A drone's battery is strapped down on a flat, windowed deck with screw heads set flush in it. Something soft must lie between.

- Battery: 180 g, pressing with 6.2 N at full thrust; changed many times a day.
- Strap: runs across the drone through two deck slots, each 22 mm long (fore and aft) and 3 mm wide, centred 16.25 mm to each side of the middle. The strap must pass freely.
- Ahead, a camera mount's feet end 32.8 mm in front of the strap's centre.
- A grip strip, 62 x 28 mm and 2 mm thick, is stuck on top, centred 2 mm behind the strap's centre. The battery rests on it.
- It must stay put without screws and be replaceable by the user.
- 300 a year, at next to no cost.

The battery alone presses little: 6.2 N over the 62 x 28 mm strip is under 4 kPa. The strap presses far more: drawn up with, say, 30 N, it pulls down on both sides of the battery, 60 N in all. Half the strip lies over the deck's windows, so 66 N on some 870 mm² makes about 76 kPa. Soft open-cell foam would go flat and leave the strap slack, so the pad is 2 mm self-adhesive closed-cell foam rubber, of a firm grade that gives by about a quarter at 80 kPa. It is cut by program from the sheet, since 300 a year doesn't pay for a die, and it peels off when worn.

It is 68 mm long and 42 mm wide, and starts 32 mm ahead of the strap's centre, just behind the camera mount's feet. It reaches 3 mm beyond the grip strip at both ends and 7 mm at the sides, so a battery that rocks sideways on the strip lands on foam and not on the deck. Lengthwise only the strap keeps it from rocking: a battery that overhangs the strip's end by more than 6 mm would tip onto the deck before it met the pad's edge.

A notch 23 mm long and 7 mm deep in each side clears the strap's slots. The waist left between them is 28 mm wide, the same as the grip strip, and its edges stay 0.75 mm inside the slots. Rounded corners are slower to lift.

CAD program (CadQuery, mm):

```python
"""Battery pad. Notched for the strap."""

import cadquery as cq

STRAP_W = 20
STRAP_SLOT = (STRAP_W + 2, 3)
PAD_X, PAD_W, PAD_T = (-32, 36), 42, 2
GRIP_W = 28

notch = STRAP_SLOT[0] / 2 + 0.5
pad = (
    cq.Workplane("XY")
    .center((PAD_X[0] + PAD_X[1]) / 2, 0)
    .rect(PAD_X[1] - PAD_X[0], PAD_W)
    .extrude(PAD_T)
    .edges("|Z")
    .fillet(3)
)
notches = (
    cq.Workplane("XY")
    .pushPoints([(0, -PAD_W / 2), (0, PAD_W / 2)])
    .rect(2 * notch, PAD_W - GRIP_W)
    .extrude(PAD_T)
)
pad = (
    pad.cut(notches)
    .edges("|Z")
    .edges(cq.selectors.BoxSelector((-notch - 1, -PAD_W, -1), (notch + 1, PAD_W, PAD_T + 1)))
    .fillet(1)
)

result = pad
```
